Design the plate that closes the front of a robot's waist motor. It carries the rotor's front bearing and centres the reducer on the motor housing.

Datum: the joint face between housing and reducer is z = 0, with z toward the reducer.

- Housing: recess Ø74, with a shoulder at z = −2 that reaches in to Ø70.
- Reducer: recess Ø74, floor at z = +1.5. In that floor lies an O-ring of 1.2 cord, about Ø71, in a groove whose bottom is at +2.3. It must seal in grease.
- Bearing: 20 × 27 × 4, from z = −3.5 to +0.5. It brings up to 100 N of thrust toward the reducer, at 1,000 rpm.
- Moving or live neighbours: reducer parts from z = +2; motor windings up to −2.5 between Ø52 and Ø67; a rotor flange Ø42 up to −4.

We build 100 a year.

Concentricity decides this part: the outside centres two neighbours, and the bore centres the rotor. It is turned from 6061 bar with both surfaces cut in one set-up, then parted off and faced.

The disc is Ø73.96, a slip fit in both recesses, and runs from −2 to +1.3. That leaves 0.2 to the reducer's floor, so the plate can always seat on the housing's shoulder. The O-ring has 1.0 of room for its 1.2 cord. This squeeze of a sixth seals the grease and presses the plate home: roughly 0.6 N/mm over 224 mm is some 130 N when new, but perhaps half of that once the rubber has set. With the O-ring alone, the bearing's 100 N would then lift the plate, and the rotor with it, by some 0.07, where the tighter squeeze balances it; the more the rubber sets, the nearer the plate would come to the reducer's floor, 0.2 away. So the plate is bonded into the housing's recess with retaining compound, where 100 N over 300 mm² is 0.3 MPa, far below what such a compound bears. Aluminium cures it slowly, so an activator goes on first. The compound goes on the recess's wall only, so that the reducer's fit stays dry and comes apart, and the O-ring presses the plate home while it cures. With that it needs no screws.

A 3.3 mm disc is too thin for the bearing, and the windings forbid a thicker one. So only a collar of Ø30 goes on to −3.5, inside the windings and 0.5 short of the rotor's flange. A lip 0.8 thick, open to Ø24, takes the thrust: 100 N over 68 mm² is 1.5 MPa in shear.

CAD program (build123d, mm):

```python
"""Front plate 25."""

import math
from dataclasses import dataclass
from functools import cache
from build123d import *

SLIP = 0.04
LEAD = 0.4


@dataclass(frozen=True)
class Rear:
    """What lies behind the motor; the modules of one family share it."""
    name: str
    bearing: str
    shaft: float  # the rotor bearings' bore
    race: float  # and their outside
    tube: float  # central tube, outside
    way: float  # and its bore for the cables
    brake: float
    brake_torque: float
    post_circle: float
    post_m: float
    cap: float
    lead_r: float  # where the motor's leads pass the housing's end and the brake
    lead: float  # and the bundle of the three
    track: float  # width of an encoder ring
    bundle: float  # the loose cores of the chain that runs through it

    hub = property(lambda r: r.shaft - 1)  # the rotor shaft's ends
    ring_seat = property(lambda r: r.shaft - 2.2)  # the brake's disc slides off over it
    lead_hole = property(lambda r: round(r.lead + 0.7, 1))
    rings = property(lambda r: r.tube / 2 + 2 * r.track + 0.5)  # outer radius of the motor's encoder ring


LARGE = Rear("large", "6704", 20, 27, 15, 13, 49, 0.6, 42, 2.5, 53.2, 21, 4.6, 4, 3.5)
FLANGE = 5
WINDING = 3.5
BRAKE_FOOT = 1.5
POST_LONG = 13
CAP_LONG = 21
END_WALL = 5.5
PILOT_DEEP = 1.5
PLATE_ROOM = 0.2


@dataclass(frozen=True)
class Size:
    """One size of strain wave module. Its output face is z = 0, and it lies toward -z."""
    number: int
    outer: float
    body: float
    screws: int
    m: float
    long: float  # the reducer
    grip: float  # its flange
    cup: float
    out_circle: float
    out_m: float
    motor: float
    stack: float
    gap: float  # the stator's bore
    rotor: float  # the rotor's bore
    torque: float
    watts: int
    rated: float
    peak: float
    rear: Rear

    circle = property(lambda s: (s.outer + s.body) / 2)  # of the mounting screws
    back = property(lambda s: -s.long)
    seat = property(lambda s: s.back - FLANGE)  # the face that a link carries
    stack_low = property(lambda s: s.back - 6 - s.stack)
    wall = property(lambda s: s.stack_low - WINDING - 1)
    end = property(lambda s: s.wall - END_WALL)  # of the motor housing
    board = property(lambda s: s.end - BRAKE_FOOT - POST_LONG)
    length = property(lambda s: CAP_LONG - s.end)
    pilot = property(lambda s: s.rear.tube + 6)
    o_ring = property(lambda s: s.body - 6)  # its bore


SIZE_25 = Size(25, 92, 76, 8, 4, 34, 22, 64, 48, 5, 70, 16, 49, 40, 1.1, 400, 67, 110, LARGE)


def corners(points):
    """A section's points (r, z), with a chamfer at each that has a third number."""
    out = []
    for k, (r, z, *edge) in enumerate(points):
        for a, b, *_ in (points[k - 1], points[(k + 1) % len(points)]) if edge else ():
            far = math.hypot(a - r, b - z)
            out.append((r + (a - r) * edge[0] / far, z + (b - z) * edge[0] / far))
        out += [] if edge else [(r, z)]
    return out


def drawn(points, plane=Plane.XZ):
    """The face inside a run of points."""
    return plane * Face(Wire.make_polygon([(a, b, 0) for a, b in corners(points)]))


def turned(points):
    """Revolves a section about z."""
    revolve(drawn(points), Axis.Z)


def front_plate_section(s):
    """The O-ring, squeezed by a sixth, presses it onto the housing's shoulder; retaining compound in the housing's recess holds it there."""
    r, race, z, top = s.body / 2 - 1 - SLIP / 2, s.rear.race / 2, s.back, s.back + PILOT_DEEP - PLATE_ROOM
    return [(race - 1.5, top), (r, top, 0.3), (r, z - 2, 0.3), (race + 1.5, z - 2), (race + 1.5, z - 3.5), (race, z - 3.5, LEAD), (race, z + 0.5), (race - 1.5, z + 0.5)]


@cache
def make_front_plate(s):
    """Carries the rotor's front bearing, and centres the reducer on the housing. The joint face between those two, the brief's z = 0, lies at s.back here: z = -34."""
    with BuildPart() as plate:
        turned(front_plate_section(s))
    return plate.part


result = make_front_plate(SIZE_25)
```
